Inside a robot's nodding head this part joins the shells to the drive. Datum is the nod axis, x along it, y to the rear, z up. A servo horn at x 62 has four M3 threads on a 14 mm circle, round a 6 mm pilot that stands 1.5 mm proud; opposite, a 9 mm bearing pin goes in from outside, and two M3 screws 18 mm apart hold its flange at x -65. The face's screw bosses end at y -65, at x ±32, z -62 and 65; a 140 x 60 mm display with a rear socket sits there too, centred at z 8. The rear shell is screwed on at y 62, x ±12, z -24 and 60. The helmet's posts stand at z 77.5, at (±22, -25) and (0, 35). Four neck screws on a 20 mm circle below must be reached from above. A hand leans on the crown with 100 N. 1,000 a year.

The fixing points lie on five sides of the axis, so I fold one cross-shaped blank of 3 mm S235 round it. Two arms 36 mm wide run back to the servo horn and the pin. A third strip goes over the top and down to the rear shell.

The hand's 100 N acts 63.5 mm behind the front plate and bends it. The weakest place is beside the 50 x 70 mm opening for the display's socket, where 30 mm of the 80 mm width remains. The stress there is 6,350 / 45 = 141 MPa, against a yield of 235. That is why it is steel and 3 mm thick.

Four 7 mm holes in the top line up with the neck screws, so with the helmet off a driver reaches them and the rest of the head lifts off whole. Rear shell, helmet posts and pin use threads in the sheet. The face's screws pass through 3.4 mm holes.

The model, in CadQuery:

```python
"""Head carrier. A cross of sheet: two arms go back to the pitch axis, and the third over the top to the rear shell."""

import cadquery as cq

CLEAR = {3: 3.4, 4: 4.5, 5: 5.5, 6: 6.6, 8: 9}  # clearance holes
CARRIER_FRONT, CARRIER_BACK, CARRIER_TOP = -65, 62, 77.5
FACE_SCREWS = [(x, z) for x in (-32, 32) for z in (-62, 65)]
NAPE_SCREWS = [(x, z) for z in (-24, 60) for x in (-12, 12)]
HELMET_SCREWS = [(-22, -25), (22, -25), (0, 35)]
HORN_PCD = 14
YOKE_PCD = 20
CARRIER_X, CARRIER_T, CARRIER_W, CARRIER_ARM_W, CARRIER_TAB_W, CARRIER_LOW = 62, 3, 80, 36, 40, -68
KEY_HOLE = 7  # in the carrier's top, over each of the neck screws: the head lifts off whole
IDLER_PIN_PCD = 18
IDLER_PIN_D = 9

t = CARRIER_T
side = CARRIER_X + t
nape_low = NAPE_SCREWS[0][1] - 7

PITCH_SERVO = cq.Plane((side, 0, 0), (0, 0, 1), (1, 0, 0))
IDLER = cq.Plane((-side, 0, 0), (0, 0, 1), (-1, 0, 0))

# The strap: up the face, over the top and down the nape
strap = (
    cq.Workplane("YZ")
    .polyline([
        (CARRIER_FRONT, CARRIER_LOW),
        (CARRIER_FRONT, CARRIER_TOP),
        (CARRIER_BACK, CARRIER_TOP),
        (CARRIER_BACK, nape_low),
        (CARRIER_BACK - t, nape_low),
        (CARRIER_BACK - t, CARRIER_TOP - t),
        (CARRIER_FRONT + t, CARRIER_TOP - t),
        (CARRIER_FRONT + t, CARRIER_LOW),
    ])
    .close()
    .extrude(CARRIER_W / 2, both=True)
    .edges("|X").edges(">>Z[-2]").fillet(t)
    .edges("|X and >Z").fillet(2 * t)
)

# Behind the pitch axis the strap is only as wide as the tab
beside_tab = (
    cq.Workplane("XY")
    .pushPoints([(way * (CARRIER_TAB_W + CARRIER_W) / 2, CARRIER_BACK) for way in (-1, 1)])
    .rect(CARRIER_W, 2 * CARRIER_BACK)
    .extrude(100, both=True)
)

# The two arms, bent back from the face
arms = (
    cq.Workplane("XY")
    .polyline([
        (-side, CARRIER_ARM_W / 2),
        (-side, CARRIER_FRONT),
        (side, CARRIER_FRONT),
        (side, CARRIER_ARM_W / 2),
        (side - t, CARRIER_ARM_W / 2),
        (side - t, CARRIER_FRONT + t),
        (-side + t, CARRIER_FRONT + t),
        (-side + t, CARRIER_ARM_W / 2),
    ])
    .close()
    .extrude(CARRIER_ARM_W / 2, both=True)
    .edges("|Z").edges("<<Y[-2]").fillet(t)
    .edges("|Z and <Y").fillet(2 * t)
    .edges("|X and >Y").fillet(12)
)

face_plane = cq.Workplane("XZ", origin=(0, CARRIER_FRONT, 0))
face_holes = face_plane.pushPoints(FACE_SCREWS).circle(CLEAR[3] / 2).extrude(-t)
eye_socket = (
    cq.Workplane("XZ", origin=(0, CARRIER_FRONT, 0))
    .rect(50, 70)
    .extrude(-t)
    .edges("|Y").fillet(10)
)  # the eye display's socket

nape_holes = (
    cq.Workplane("XZ", origin=(0, CARRIER_BACK - t, 0))
    .pushPoints(NAPE_SCREWS).circle(3 / 2)
    .extrude(-t)
)
top_holes = (
    cq.Workplane("XY", origin=(0, 0, CARRIER_TOP))
    .pushPoints(HELMET_SCREWS).circle(3 / 2)
    .polarArray(YOKE_PCD / 2, 45, 360, 4).circle(KEY_HOLE / 2)
    .extrude(-t)
)
servo_holes = (
    cq.Workplane(PITCH_SERVO)
    .circle(6.2 / 2)
    .polarArray(HORN_PCD / 2, 45, 360, 4).circle(CLEAR[3] / 2)
    .extrude(-t)
)
idler_holes = (
    cq.Workplane(IDLER)
    .circle((IDLER_PIN_D + 0.2) / 2)
    .polarArray(IDLER_PIN_PCD / 2, 90, 360, 2).circle(3 / 2)
    .extrude(-t)
)

result = (
    strap.cut(beside_tab)
    .union(arms)
    .cut(face_holes)
    .cut(eye_socket)
    .cut(nape_holes)
    .cut(top_holes)
    .cut(servo_holes)
    .cut(idler_holes)
)
```
